This is the backbone of a barn robot's scraper, which carries everything else on the scraper. Two upright guide sleeves, 57 mm across and 600 mm apart, and the plates of two end arms join its rear; a blade plate covers its front; gussets, lifting slides and mat stands join its top; and end plates lie against its ends. It may reach 170 mm forward of the sleeves, lie between 60 and 160 mm above the floor, and extend 712 mm to each side of the middle. The sleeves hold it against 5.4 kN pushing back at the middle, or 2.7 kN pushing back on each side, 1.63 m out, and a cow may tread on it with 2 kN, 0.89 m out. It lives in slurry, and 80 are needed a year.

The side loads decide. At a sleeve they bend the beam with 2.7 kN × (1.63 - 0.30) m = 3.6 kN m. The push at the middle gives only 5.4 × 0.6 / 4 = 0.8 kN m.

I use rectangular tube, 152.4 × 76.2 × 4.76 mm, laid flat so that its greater depth faces the push. Its section modulus that way is about 78,000 mm³, so the stress is 46 MPa. The hoof's 1.2 kN m on the shallower side gives about 22 MPa. A closed section also resists the twist from loads at floor level, which an open channel would not.

S235 tube is sawn to 1,400 mm and has flat faces for every weld. One tapped M8 hole in the top lets hot air out while the ends are welded shut. It is plugged afterwards, so slurry can't get in.

The part in CadQuery (millimetres):

```python
"""Beam. x is to the right, y forward and z up from the tube's middle, which lies 76.2 mm forward of the sleeves' front and 111.1 mm above the floor."""

import cadquery as cq

T5 = 4.76
BEAM_W = 152.4
BEAM_H = 76.2
BEAM_R = 9.5
BEAM_HALF = 700

bore = (
    cq.Workplane("XY")
    .box(2 * BEAM_HALF, BEAM_W - 2 * T5, BEAM_H - 2 * T5)
    .edges("|X")
    .fillet(BEAM_R - T5)
)
vent = cq.Workplane("XY").circle(8 / 2).extrude(BEAM_H)

beam = (
    cq.Workplane("XY")
    .box(2 * BEAM_HALF, BEAM_W, BEAM_H)
    .edges("|X")
    .fillet(BEAM_R)
    .cut(bore)
    .cut(vent)  # vents it in welding, and is plugged afterwards
)

result = beam
```
